A robot vacuum charges through two metal faces on its tail, and this is one of them: a sprung pin with a flat nose 3.2 mm across, which widens to 5 mm within 0.8 mm behind it, presses on it with about 1.3 N and passes 1.5 A at 20 V. Taking the pin's nominal axis as datum, the pin may land 5 mm to either side and 1 mm up or down; the plastic shell offers a flat seat at least 24.6 mm wide and 6.2 high round that axis, in a wall 3.4 thick at the slot nearer the robot's middle and 4.2 at the other, with two upright slots of 1.3 × 4.4 whose outer ends lie 24.2 apart. The seat is sunk: 3.1 below the axis begins a lip of the shell, 0.8 high, which stands at least 0.9 proud of the plate's face. Glue holds the plate on its seat. A lead has to be soldered on behind the wall, the face meets dust, damp and fingers daily for years, and 400,000 are needed a year.

The face must stay conductive under a light touch, so I use brass, 0.4 mm thick, with 5 µm of nickel against tarnish. At 400,000 a year it is blanked in a die and bent on a multi-slide machine.

The flat face is 21.2 × 6 mm. A 3.2 mm nose can wander 9 mm sideways and 1.4 up or down before it leaves the flat, so the flat is large enough for the stated error. The shell's lip is not low enough for it: a pin 1 mm low reaches 3.5 below the axis, 0.4 into the lip, and its nose stops about 0.5 mm or more short of the plate, so the robot doesn't charge. The lip is too thin to cut down. No change to the plate's outline helps, so I ask the pin's designer to slim the pin to 3.8 mm over its first 3 mm; 1 mm low, it then reaches 2.9 below the axis and clears the lip by 0.2. Until the pin is slimmed, the plate doesn't cover the stated error downward.

At each end a tab 4 mm wide bends back through a slot. The tabs are 24.0 apart outside, against 24.2, so the slots place the plate sideways. They reach 6 mm back from the face. After 0.4 of metal and 3.4 of wall, 2.2 mm stands out for the solder joint. Where the wall is 4.2, only 1.4 does, so the lead belongs on the tab nearer the robot's middle. On the robot's right-hand plate the wiring runs to the other tab, and I ask its designer to move the lead 23.6 mm inward, to the tab nearer the middle. One tab's section is 4 × 0.4 = 1.6 mm², so 1.5 A is below 1 A/mm² and hardly warms it. The inside bend radius equals the thickness, which soft brass takes without cracking.

The model, in FreeCAD, which needs no change for the slimmed pin or the moved lead:

```python
"""Charging plate. Its face lies on z = 0, and two tabs reach toward +z, back through the shell. The pin's axis is the z axis, and y points up in use."""

import FreeCAD as App
import Part
from FreeCAD import Vector

PLATE_W = 24
PLATE_H = 6
PLATE_T = 0.4
PLATE_LEG = 6
PLATE_BEND_R = 0.4


def slab(x0, x1, y0, y1, z0, z1):
    return Part.makeBox(x1 - x0, y1 - y0, z1 - z0, Vector(x0, y0, z0))


def bent_block(x, z, radius):
    """A block as wide as the tabs, from z up to their ends, with its two lower edges along y rounded."""
    block = slab(-x, x, -2, 2, z, PLATE_LEG)
    edges = [
        e for e in block.Edges
        if abs(e.CenterOfMass.z - z) < 1e-6 and abs(abs(e.CenterOfMass.x) - x) < 1e-6
    ]
    return block.makeFillet(radius, edges)


outside = bent_block(PLATE_W / 2, 0, PLATE_BEND_R + PLATE_T)
inside = bent_block(PLATE_W / 2 - PLATE_T, PLATE_T, PLATE_BEND_R)
plate = outside.cut(inside)
plate = plate.fuse(slab(1.4 - PLATE_W / 2, PLATE_W / 2 - 1.4, -PLATE_H / 2, PLATE_H / 2, 0, PLATE_T))

result = plate.removeSplitter()
Part.show(result)
```
